- Closes the gear side of a robot's upper arm, over the screws that hold the elbow gear.
- It sits on a flat machined seam, 94 mm from the arm's middle plane. Nothing inside stands above the seam.
- Datum: the elbow axis, with x forward and z up. The casting's edge at the seam is a 73 mm arc round the top. Its back runs straight down at x = -74. Its front passes about x = 71 at z = -58, 48 at -122 and 19 at -158. It ends at z = -209.
- Eight M4 threads (x, z): 66, 14; 62, -67; 25, -138; 4, -197; -60, -197; -67, -135; -67, -65; -66, 14.
- The arm's flank should stand 115 mm from the middle plane.
- It must take knocks in a workshop, and keep out a 1 mm wire.
- 3,000 a year, painted.

This is a large, shallow shell with a curved edge, needed 3,000 times a year. That suits pressure die casting in A380: the wall can be 2.5 mm, and only trimming and paint follow.

The shell is 21 mm deep. Its edge continues the casting's outline for 3 mm, then a bevel runs 11 mm inward over the last 18 mm of width. The bevel softens the corner that gets knocked, and it lets the casting leave the die easily. Toward the lower end the flank slopes back to the seam.

The screws sit low, on seats 4 mm thick, so M4 × 12 screws reach 8 mm into the arm. Each head lies in a notch about 8 mm wide that opens outward through the bevel. The die half that forms the outside also forms these notches, so no slides are needed. Inside, the wall follows each notch at 2.5 mm, which also stiffens the rim beside the screws.

The model, in CadQuery:

```python
"""Far arm cover. x is forward, z up, and y runs from the arm's middle plane toward the gear side.
The origin lies on the shoulder axis, 350 mm below the elbow axis from which the brief measures."""

import math
import cadquery as cq

UPPER_ARM = 350
DRAFT = 1.5
SHELL = 2.5
SLOPE = math.tan(math.radians(DRAFT))
SCREW_SEAT = 4  # thickness of a cover under its screws
ARM_SEAM_Y = 94
ARM_R = 75
ARM_BEVEL = 11
ARM_ROWS = [(30, -67, 62, 53, 9), (60, -73, 42, 55, 11), (80, -75, 25, 56, 13), (104, -76, 19, 57, 14), (118, -76, 19, 65, 14),
            (132, -76, 18, 84, 15), (148, -76, 18, 101, 16), (170, -76, 19, 111, 17), (192, -76, 21, 115, 18), (210, -76, 33, 115, 18),
            (228, -76, 50, 115, 18), (252, -76, 63, 115, 18), (292, -75, 73, 115, 18), (320, -ARM_R, ARM_R, 115, 18), (UPPER_ARM, -ARM_R, ARM_R, 115, 18)]
ARM_SCREWS = [(66, 364, 12), (62, 283, -12), (25, 212, -38), (4, 153, -10), (-60, 153, 190), (-67, 215, 180), (-67, 285, 180), (-66, 364, 168)]


def even(rows, step):
    """Rows at even steps, on curves that pass through the given ones without overshooting."""
    rates = [[(q - p) / (b[0] - a[0]) for p, q in zip(a, b)] for a, b in zip(rows, rows[1:])]
    slopes = [rates[0], *([2 * p * q / (p + q) if p * q > 0 else 0 for p, q in zip(a, b)] for a, b in zip(rates, rates[1:])), rates[-1]]
    count, out = round((rows[-1][0] - rows[0][0]) / step), []
    for i in range(count + 1):
        at = rows[0][0] + (rows[-1][0] - rows[0][0]) * i / count
        k = min(sum(row[0] <= at for row in rows), len(rows) - 1) - 1
        h = rows[k + 1][0] - rows[k][0]
        t = (at - rows[k][0]) / h
        out.append([(1 + 2 * t) * (1 - t) ** 2 * a + t * (1 - t) ** 2 * h * p + t * t * (3 - 2 * t) * b + t * t * (t - 1) * h * q
                    for a, b, p, q in zip(rows[k], rows[k + 1], slopes[k], slopes[k + 1])])
    return out


CLEAR = 4.5
HEAD = 7


def seat(screw, height):
    """A workplane at a screw, at a height above the near seam; its x axis runs out through the cover's edge."""
    u, v, angle = screw
    return cq.Workplane("XZ", origin=(0, -ARM_SEAM_Y, 0)).transformed(offset=(u, v, height), rotate=(0, 0, angle))


def pin(d, screw, low, high):
    """A round body that widens from low to high."""
    rise = high - low
    return (
        seat(screw, low)
        .circle(d / 2)
        .workplane(offset=rise)
        .circle(d / 2 + SLOPE * rise)
        .loft(ruled=True, combine=False)
    )


def tongue(d, screw, start, end):
    """A round-ended body that runs from a screw out through the edge and widens from start to end: a boss, or the notch in it."""
    rise = end - start
    wide = d + 2 * SLOPE * rise
    return (
        seat(screw, start)
        .center(8, 0)
        .slot2D(16 + d, d)
        .workplane(offset=rise)
        .slot2D(16 + wide, wide)
        .loft(ruled=True, combine=False)
    )


def arm_section(z, back, front, half, bevel):
    lean = SLOPE * 0.7 * (half - bevel)
    side = [(front - lean, half - bevel, 6), (front - lean - ARM_BEVEL, half, 4), (back + lean + ARM_BEVEL, half, 4), (back + lean, half - bevel, 6)]
    corners = [(front, 0, 0), *side, (back, 0, 0), *[(x, -y, r) for x, y, r in side[::-1]]]
    points = [cq.Vector(x, y, 0) for x, y, _ in corners]
    line = cq.Workplane("XY", origin=(0, 0, z)).moveTo(front, 0)
    for k in range(1, len(corners)):
        here, r = points[k], corners[k][2]
        if r == 0:
            line = line.lineTo(here.x, here.y)
            continue
        before = (points[k - 1] - here).normalized()
        after = (points[(k + 1) % len(points)] - here).normalized()
        reach = r / math.tan(before.getAngle(after) / 2)
        start, end = here + before * reach, here + after * reach
        line = line.lineTo(start.x, start.y).tangentArcPoint((end.x, end.y), relative=False)
    return line.close().val()


def arm_body(wall=0):
    """The whole upper arm with its covers: a loft from the drum to the elbow, closed by half a turn about the elbow's axis."""
    rows = even(ARM_ROWS, 16)
    rise = [math.hypot(1, (b[3] - a[3]) / (b[0] - a[0])) for a, b in zip([rows[0]] + rows, rows[1:] + [rows[-1]])]
    swing = [math.hypot(1, (b[2] - a[2]) / (b[0] - a[0])) for a, b in zip([rows[0]] + rows, rows[1:] + [rows[-1]])]
    sections = [arm_section(z, back + wall, front - wall * s, half - wall * r, bevel - wall / 2) for (z, back, front, half, bevel), r, s in zip(rows, rise, swing)]
    behind = cq.Solid.makeBox(200, 400, 600, cq.Vector(-200, -200, 0))
    end = cq.Face.makeFromWires(sections[-1]).intersect(behind).Faces()[0]
    elbow = cq.Solid.revolve(end, 180, cq.Vector(0, 0, UPPER_ARM), cq.Vector(0, 1, UPPER_ARM))
    return cq.Workplane(obj=cq.Solid.makeLoft(sections)).union(cq.Workplane(obj=elbow))


def beyond(y):
    """The space on the near side, from -y outward."""
    return cq.Workplane("XY", origin=(0, -200, 0)).box(1200, 200 - y, 1200, centered=(True, False, True))


def make_near_arm_cover(height=30):
    skin = arm_body().intersect(beyond(ARM_SEAM_Y))
    room = arm_body(SHELL).intersect(beyond(ARM_SEAM_Y - 1))
    for screw in ARM_SCREWS:
        room = room.cut(tongue(HEAD + 1.2 + 2 * SHELL, screw, -2, height))
    shell = skin.cut(room)
    for screw in ARM_SCREWS:
        shell = shell.cut(tongue(HEAD + 1.2, screw, SCREW_SEAT, height))
        shell = shell.cut(pin(CLEAR, screw, -0.5, SCREW_SEAT + 1))
    return shell


result = make_near_arm_cover().mirror("XZ")
```
